- Drives a rubber track on a field robot.
- Track: 60 mm pitch, measured on the cords in the middle of a 12 mm band. Its drive windows are 24 mm long and 18 mm wide. Guide horns stand 26 mm apart on the inside.
- The idler at the other end has a 217 mm rim, and the track's upper run should lie level.
- Hub: steel, 50 mm seat with a 58 mm shoulder; the two need never come apart.
- Torque: 90 N m steady, 250 N m peak, both ways.
- Mud and grit get between wheel and track.
- Teeth must not stick out through the band.
- 20 a year.

A level track needs the idler's size, and 217 + 12 = 229 mm on the cords is 12 × 60 / π. So the sprocket has twelve teeth on a 217 mm root circle.

It is one laser-cut plate, 15 mm thick, which leaves 1.5 mm on each side in the windows and 5.5 mm to the horns. S355 welds well to the hub. The bore is 50.3 mm.

Teeth are 11 mm high, so they end 1 mm inside the band. They taper from about 18 mm at the root to 8 mm at the tip, to enter a 24 mm window easily and let mud out. If one tooth takes the whole peak, 250 / 0.1146 = 2,180 N, its root sees about 16 MPa.

Six 42 mm holes lighten the disc and leave 28 mm between them.

The part in build123d (millimetres):

```python
"""Sprocket."""

import math
from build123d import *

TRACK_BAND = 12
TRACK_PITCH = 60
SPROCKET_TEETH, SPROCKET, SPROCKET_TOOTH, SPROCKET_SEAT = 12, 15, 11, 50
END_WHEEL_D = SPROCKET_TEETH * TRACK_PITCH / math.pi - TRACK_BAND
UP = (0, 0, 1)


def polar(r, angle, z=0):
    return (r * math.cos(math.radians(angle)), r * math.sin(math.radians(angle)), z)


def spaced(count):
    """Even angles, half a step off the X axis."""
    return [(k + 0.5) * 360 / count for k in range(count)]


def corners(points):
    """A closed outline as (u, v, radius of the arc that leads there). A point's third number breaks it: a chamfer, or if negative a radius."""
    out = []
    for before, point, after in zip([points[-1], *points], points, [*points[1:], points[0]]):
        here, size = Vector(*point[:2]), point[2] if len(point) > 2 else 0
        if not size:
            out.append((here.X, here.Y, 0))
            continue
        back, on = (Vector(*before[:2]) - here).normalized(), (Vector(*after[:2]) - here).normalized()
        reach = size if size > 0 else -size / math.tan(math.radians(back.get_angle(on)) / 2)
        a, b = here + back * reach, here + on * reach
        out += [(a.X, a.Y, 0), (b.X, b.Y, 0 if size > 0 else math.copysign(size, back.cross(on).Z))]
    return out


def outline(points, plane=Plane.XY):
    """The sketch inside such an outline."""
    path = corners(points)
    with BuildSketch(plane) as sketch:
        with BuildLine():
            for a, b in zip([path[-1], *path], path):
                RadiusArc(a[:2], b[:2], b[2]) if b[2] else Line(a[:2], b[:2])
        make_face()
    return sketch.sketch


def drill(holes):
    """Cuts the holes, each with its thread, countersink and the drill's point."""
    tools = []
    for h in holes:
        r, mouth = h.get("ream", h["d"]) / 2, []
        if "tap" in h:
            mouth = [(h["tap"] / 2, -0.5), (h["tap"] / 2, h["tap_depth"]), (r, h["tap_depth"])]
        elif "countersink" in h:
            mouth = [(h["countersink"] / 2 + 0.5, -0.5), (r, h["countersink"] / 2 - r)]
        side = [(0, -0.5), *(mouth or [(r, -0.5)]), (r, h["depth"]), (0, h["depth"] + 0.6 * r)]
        tool = Solid.revolve(Face(Wire.make_polygon([(u, 0, v) for u, v in side])), 360, Axis.Z)
        tools.append(tool.moved(Location(Plane(h["at"], z_dir=h["along"]))))
    add(tools, mode=Mode.SUBTRACT)


def pierce(d, spots):
    """Round holes in the open sketch."""
    with Locations(*spots):
        Circle(d / 2, mode=Mode.SUBTRACT)


def sprocket_flat():
    root, tip = END_WHEEL_D / 2, END_WHEEL_D / 2 + SPROCKET_TOOTH
    with BuildSketch() as flat:
        Circle(root)
        with PolarLocations(0, SPROCKET_TEETH, 180 / SPROCKET_TEETH):
            add(outline([(root - 2, -10), (tip, -4, -2), (tip, 4, -2), (root - 2, 10)]))
        pierce(SPROCKET_SEAT + 0.3, [(0, 0)])
        pierce(42, [polar(70, a)[:2] for a in spaced(SPROCKET_TEETH // 2)])
    return flat.sketch


flat = sprocket_flat()
thickness = SPROCKET
holes = ()

with BuildPart() as piece:
    extrude(flat, thickness, dir=UP)
    if holes:
        drill(holes)

result = piece.part
```
